Behind the suction mouth of a robot cleaner, something soft must close the gap to the floor at the rear and the sides, so that air comes in only from the front and dirt collects ahead of it. The mouth is 64 x 10 mm with corners of 2, and its rigid wall, 1.6 thick, ends 6.5 above the floor; a plate round it is screwed up against the chassis at 15 above the floor, with a slot 1.4 wide just outside that wall and a rebate 1 deep and 4.7 wide beyond the slot. Slot and rebate run round the rear and the sides only, and end 4.8 ahead of the mouth's middle. Two screws hold the plate, 47 to each side of the mouth's middle and 4 behind it; behind the slot the plate is an ABS strip 7 wide and 2.8 thick, less the rebate. The robot runs at 0.3 m/s, forward and back, over hard floors, rugs and 5 mm edges. 50,000 a year.

It has to bend at every edge and come back, so it is moulded in TPE as one U-shaped blade: a rear lip with a short cheek at each side. That closes three sides without joints at the corners.

The blade hangs down to 0.3 above the floor. It lets hardly any air in there, yet doesn't drag on a hard floor. It is about 1.25 thick at the top and 0.95 at the tip, so it draws from the mould. Going forward it can fold back over its whole free height; in reverse the rigid wall backs it down to 6.5. The cheeks' front edges are raked by 1.5 mm over 15, only 6° off upright, so they don't ride up a 5 mm edge: it buckles them aside, which takes about 1 N each in soft TPE so thin.

A flange 4.5 wide and 1.2 thick lies in the 1 mm rebate. The plate's screws squeeze it by 0.2 at the sides. Behind the mouth the plate's strip is too slender for that: 2 or 3 N bow it by 0.2, where squeezing the flange so far would take over 100 N. There it only presses lightly, which is enough to seal against the mouth's slight suction. To come out, the flange would have to bend down through the slot, so the blade holds without glue.

The model, in FreeCAD:

```python
"""Scraper. The mouth's soft rear lip and cheeks: all air enters from the front, over the dirt that the blade gathers.
The floor is z = 0, the front is -y, and the mouth's middle lies at y = -14."""

import math

import FreeCAD as App
import Part
from FreeCAD import Vector

RIB_DRAFT = 0.6
UNDER = 15
INLET_Y = -14
MOUTH_W = 64
MOUTH_L = 10
MOUTH_WALL = 1.5
BLADE_AT, BLADE_T, BLADE_Z, BLADE_FLANGE, CHEEK_Y = MOUTH_WALL + 0.2, 1.2, 0.3, 4.5, INLET_Y - 3  # from the mouth's edge out to the blade; thickness of blade and flange; the tip's height above the floor; the flange's width; the cheeks' front end at the floor


def mouth(by, z):
    """The mouth's rounded outline at height z, grown by the given distance."""
    r = 2 + by
    x = MOUTH_W / 2 + by - r
    y = MOUTH_L / 2 + by - r
    corners = [(x, y, 0), (-x, y, 90), (-x, -y, 180), (x, -y, 270)]
    arcs = [Part.makeCircle(r, Vector(cx, INLET_Y + cy, z), Vector(0, 0, 1), a, a + 90) for cx, cy, a in corners]
    edges = []
    for i, arc in enumerate(arcs):
        following = arcs[(i + 1) % 4]
        edges += [arc, Part.makeLine(arc.Vertexes[-1].Point, following.Vertexes[0].Point)]
    return Part.Wire(edges)


def pad(by, z0, z1, draft):
    """The outline at z0, drawn up or down to z1 and narrowing on the way."""
    if not draft:
        return Part.Face(mouth(by, z0)).extrude(Vector(0, 0, z1 - z0))
    inset = abs(z1 - z0) * math.tan(math.radians(draft))
    return Part.makeLoft([mouth(by, z0), mouth(by - inset, z1)], True, True)


def behind_cheeks():
    """The scraper's cheeks end at this body's front face, which is raked by 1.5."""
    corners = [(CHEEK_Y, 0), (0, 0), (0, UNDER), (CHEEK_Y - 1.5, UNDER), (CHEEK_Y, 0)]
    outline = Part.makePolygon([Vector(-MOUTH_W, y, z) for y, z in corners])
    return Part.Face(outline).extrude(Vector(2 * MOUTH_W, 0, 0))


scraper = pad(BLADE_AT + BLADE_T, UNDER, BLADE_Z, RIB_DRAFT)
scraper = scraper.fuse(pad(BLADE_AT + BLADE_T + BLADE_FLANGE, UNDER, UNDER - BLADE_T, 0)).removeSplitter()
scraper = scraper.cut(pad(BLADE_AT + 0.1, BLADE_Z, UNDER, RIB_DRAFT))
scraper = scraper.common(behind_cheeks()).removeSplitter()

result = scraper
Part.show(result)
```
